- Shows how far a rotary table's handwheel has turned. One turn is 5°, and one division must be 2 minutes of arc.
- The user sets it to zero at any position, then fixes it to the handwheel.
- Seat: the handwheel's 31.97 mm barrel, 21.5 mm long, ending at a 38 mm shoulder (datum).
- It is read against a fixed vernier ring, 49 mm across, whose edge is 23 mm from the datum. The two must not rub.
- Turned by oily fingers, in coolant.
- 1,500 a year.

Five degrees is 300 minutes, so the dial needs 150 divisions. At 49 mm across, flush with the vernier, they are π x 49/150 = 1.03 mm apart, wide enough to read by eye. Every fifth line is longer and marks 10 minutes. Without figures the 30 long lines would look alike, and the user would have to count them to read the scale. So figures 2.5 mm high are engraved in the 4.5 mm behind the long lines, 0° to 4° at the whole degrees and 10 to 50 between them, counting up as the handwheel turns clockwise. They stand upright to a user at the handwheel. Each pair is 3.3 mm wide, and the long lines are 5.1 mm apart, which leaves 1.8 mm between pairs.

The dial is 22.6 mm long, which leaves 0.4 mm to the vernier. Its scale starts right at that edge, so this edge is not chamfered. At the other end a 50 mm diamond-knurled band gives oily fingers a hold.

A 32 mm bore turns on the barrel with slight play. An M5 set screw in the 8.5 mm wall fixes it, clear of both scale and knurl.

I turn it from free-cutting steel, which also takes the knurl and engraving cleanly, and plate it against coolant.

The part in build123d (millimetres):

```python
"""Dial. z = 0 is the edge at the vernier; the end at z = 22.6 sits on the handwheel's shoulder, the datum."""

from math import cos, radians, sin
from build123d import *

EDGE = 0.5
TICK_DEPTH, TICK_WIDTH = 0.25, 0.3
TABLE_D = 110
DIAL_D = 49
DIAL_W = 22.6
DIAL_BORE = 32
DIAL_LINE, DIAL_SCREW_AT, KNURL_D, KNURL_AT = (48.4, 9.5, 10), 14.3, 50, 17.3
KNURLS, KNURL_SLANT, KNURL_CUT = 100, 30, 0.4
DIAL_DIVISIONS = 150
DIAL_TICKS = [(k * 360 / DIAL_DIVISIONS, 3 if k % 5 else 5) for k in range(DIAL_DIVISIONS)]
FIGURE_W, FIGURE_H, FIGURE_AT = 1.4, 2.5, 7.25  # midway between the long lines and the groove
FIGURE_TURN = 2.25  # degrees from a long line to the middle of each of its two figures
STROKES = (0, 1), (1, 0.5), (1, -0.5), (0, -1), (-1, -0.5), (-1, 0.5), (0, 0)  # clockwise from the top, then the middle
FIGURES = {"0": (0, 1, 2, 3, 4, 5), "1": (1, 2), "2": (0, 1, 6, 4, 3), "3": (0, 1, 6, 2, 3), "4": (5, 6, 1, 2),
           "5": (0, 5, 6, 2, 3), "°": (0, 1, 6, 5)}  # the strokes of each
DIAL_FIGURES = [(k * 5 * 360 / DIAL_DIVISIONS + side * FIGURE_TURN, figure) for k in range(DIAL_DIVISIONS // 5)
                for side, figure in zip((1, -1), f"{k % 6}0" if k % 6 else f"{k // 6}°")]


def polar(r, angle):
    return r * cos(radians(angle)), r * sin(radians(angle))


def radial(r, angle, z):
    """A plane on a round face, looking outward."""
    return Plane((*polar(r, angle), z), z_dir=(*polar(1, angle), 0))


def barrel(d, z0, z1, on=Plane.XY, mode=Mode.ADD):
    """A round step of the piece that is being built."""
    with Locations(on.offset((z0 + z1) / 2)):
        Cylinder(d / 2, z1 - z0, mode=mode)


def bore(d, z0, z1, on=Plane.XY):
    barrel(d, z0, z1, on, Mode.SUBTRACT)


def groove(d, z0, z1, on=Plane.XY):
    """Necks the piece down to d."""
    with BuildSketch(on.offset(z0), mode=Mode.PRIVATE) as ring:
        Circle(TABLE_D)
        Circle(d / 2, mode=Mode.SUBTRACT)
    extrude(ring.sketch, z1 - z0, mode=Mode.SUBTRACT)


def rims(*places):
    """The round edges at these (diameter, height) places."""
    return [e for e in edges().filter_by(GeomType.CIRCLE)
            if any(abs(2 * e.radius - d) + abs(e.arc_center.Z - z) < 0.001 for d, z in places)]


def engrave(d, z, ticks):
    """Scale lines, each (angle, length), that start at the edge z."""
    with BuildSketch(Plane.XY.offset(z), mode=Mode.PRIVATE) as vee:
        with Locations((d / 2, 0)):
            Polygon((-TICK_DEPTH, 0), (TICK_DEPTH, -TICK_WIDTH), (TICK_DEPTH, TICK_WIDTH), align=None)
    add([Rot(Z=angle) * Solid.extrude(vee.sketch.face(), (0, 0, length)) for angle, length in ticks], mode=Mode.SUBTRACT)


def engrave_figures(d, z, figures):
    """Figures, each (angle, name), centred at z with their tops toward the vernier."""
    outside = Plane((d / 2 - TICK_DEPTH, 0, z), x_dir=(0, -1, 0), z_dir=(1, 0, 0))
    cuts = {}
    for name, strokes in FIGURES.items():
        with BuildSketch(outside, mode=Mode.PRIVATE) as shape:
            for x, y in [STROKES[k] for k in strokes]:
                with Locations((x * (FIGURE_W - TICK_WIDTH) / 2, y * (FIGURE_H - TICK_WIDTH) / 2)):
                    if x:
                        Rectangle(TICK_WIDTH, (FIGURE_H + TICK_WIDTH) / 2)
                    else:
                        Rectangle(FIGURE_W, TICK_WIDTH)
        cuts[name] = [Solid.extrude(face, (2 * TICK_DEPTH, 0, 0)) for face in shape.sketch.faces()]
    add([Rot(Z=angle) * cut for angle, name in figures for cut in cuts[name]], mode=Mode.SUBTRACT)


marked = True

with BuildPart() as dial:
    barrel(DIAL_D, 0, KNURL_AT)
    barrel(KNURL_D, KNURL_AT, DIAL_W)
    bore(DIAL_BORE, 0, DIAL_W)
    chamfer(rims((KNURL_D, DIAL_W), (DIAL_BORE, DIAL_W)), EDGE)
    groove(*DIAL_LINE)
    bore(5, 0, DIAL_D, radial(0, 0, DIAL_SCREW_AT))
    if marked:
        engrave(DIAL_D, 0, DIAL_TICKS)
        engrave_figures(DIAL_D, FIGURE_AT, DIAL_FIGURES)
        for hand in (-1, 1):  # diamond knurl
            with Locations((0, 0, (KNURL_AT + DIAL_W) / 2)), PolarLocations(KNURL_D / 2, KNURLS):
                Box(KNURL_CUT, KNURL_CUT, DIAL_W - KNURL_AT + 2, rotation=(hand * KNURL_SLANT, 0, 45), mode=Mode.SUBTRACT)

result = dial.part
```
